Eight 25 kg battery packs slide into a drone's hull from both sides, and plug into sockets on two lengthwise walls in the middle. Design one wall.

Datum: x from midship, z from the floor's top face.
- The wall stands on the floor, carries a deck whose underside is at z = 314, and ends at two frame plates 1,134 mm apart. The floor reaches only to x = ±380, the deck to ±400.
- Four sockets at x = ±90 and ±270, z = 192. Each body is 64 x 44 mm and passes the wall; its flange has two M4 screws 88 mm apart, driven from the pack's side. The back can't be reached later.
- Thin partitions meet it at x = 0, ±180 and ±360.
- Leads cross it near each end: three of 7 mm, and at the rear two of 4.5 mm as well. All lie between x = ±505 and ±535, and between z = 55 and 170.
- Load: four packs at 1.6 g, 1,570 N, carried to the two end plates.
- Low mass matters.
- 60 walls a year.

This is a shear web with four accurate openings, so a flat sheet cut by laser suits it: 6061, 3.04 mm thick, welded to floor, deck, partitions and end plates.

The socket openings are 66 x 46 mm, 1 mm clear all round. Beside each are two holes for clinch nuts, since nobody can hold a nut behind the wall once the hull is closed.

The rest is lightened. Below each socket is a window of 120 x 100 mm, which stays clear of the partitions. Near each end is one of 143 x 225 mm. It also lets the leads through, at least 13 mm from its edges, so it must stay open. There the wall is weakest: two strips remain, the lower 42 mm high. If the wall carried the packs alone, each end would pass 785 N. Half of it in that strip, over half the window's length, bends it to 392 N x 71.5 mm / 885 mm³ = 32 MPa.

The part in build123d (millimetres):

```python
"""Spine."""

from functools import cache
from build123d import *

BELLY_Z = 1372
SKIN = 3
BOND = 0.2  # sealant between the belly's skin and the keels
SHEET_T = 3.04
FRAME_XS = (570, 676)
KEEL = (60, 40, 4)
KEEL_Z = BELLY_Z + SKIN + BOND
FLOOR_Z = KEEL_Z + KEEL[1]
DECK_Z = 1732
PACK_PITCH = 180
SOCKET_Z, PACK_SOCKET, SOCKET_SCREW_X = 1610, (64, 44), 44
PACK_XS = tuple(PACK_PITCH * (k - 1.5) for k in range(4))
PACK_Z = FLOOR_Z + SHEET_T
CLINCH = {4: (5.4, 7.9, 2), 6: (8.7, 11, 4)}  # self-clinching nuts: shank, body, height
WINDOW_R = 14


def sheet(outline, thickness, holes=()):
    """A flat piece on z = 0; holes are (x, y, diameter)."""
    with BuildPart() as piece:
        with BuildSketch():
            add(outline)
            for x, y, d in holes:
                with Locations((x, y)):
                    Circle(d / 2, mode=Mode.SUBTRACT)
        extrude(amount=thickness)
    return piece.part


def panel(corners, windows=(), radius=WINDOW_R):
    """An outline with lightening windows (x0, y0, x1, y1)."""
    with BuildSketch() as outline:
        Polygon(*corners, align=None)
        for x0, y0, x1, y1 in windows:
            with Locations(((x0 + x1) / 2, (y0 + y1) / 2)):
                RectangleRounded(abs(x1 - x0), abs(y1 - y0), min(radius, 0.3 * abs(x1 - x0), 0.3 * abs(y1 - y0)), mode=Mode.SUBTRACT)
    return outline.sketch


def paired(*windows):
    return [(side * x0, y0, side * x1, y1) for x0, y0, x1, y1 in windows for side in (1, -1)]


def rectangle(x0, y0, x1, y1):
    return (x0, y0), (x1, y0), (x1, y1), (x0, y1)


def spine_holes():
    return [(x + u * SOCKET_SCREW_X, SOCKET_Z, CLINCH[4][0]) for x in PACK_XS for u in (1, -1)]


@cache
def make_spine():
    """One of the two walls along the middle: it takes the packs' sockets. It lies flat, with the brief's z as its y; the floor's top face is y = 1418.24."""
    end, (width, height) = FRAME_XS[0] - SHEET_T, PACK_SOCKET
    windows = [(x - width / 2 - 1, SOCKET_Z - height / 2 - 1, x + width / 2 + 1, SOCKET_Z + height / 2 + 1) for x in PACK_XS]
    windows += [(x - 60, 1455, x + 60, 1555) for x in PACK_XS] + paired((405, 1460, 548, 1685))
    return sheet(panel(rectangle(-end, PACK_Z, end, DECK_Z), windows, 5), SHEET_T, spine_holes())


result = make_spine()
```
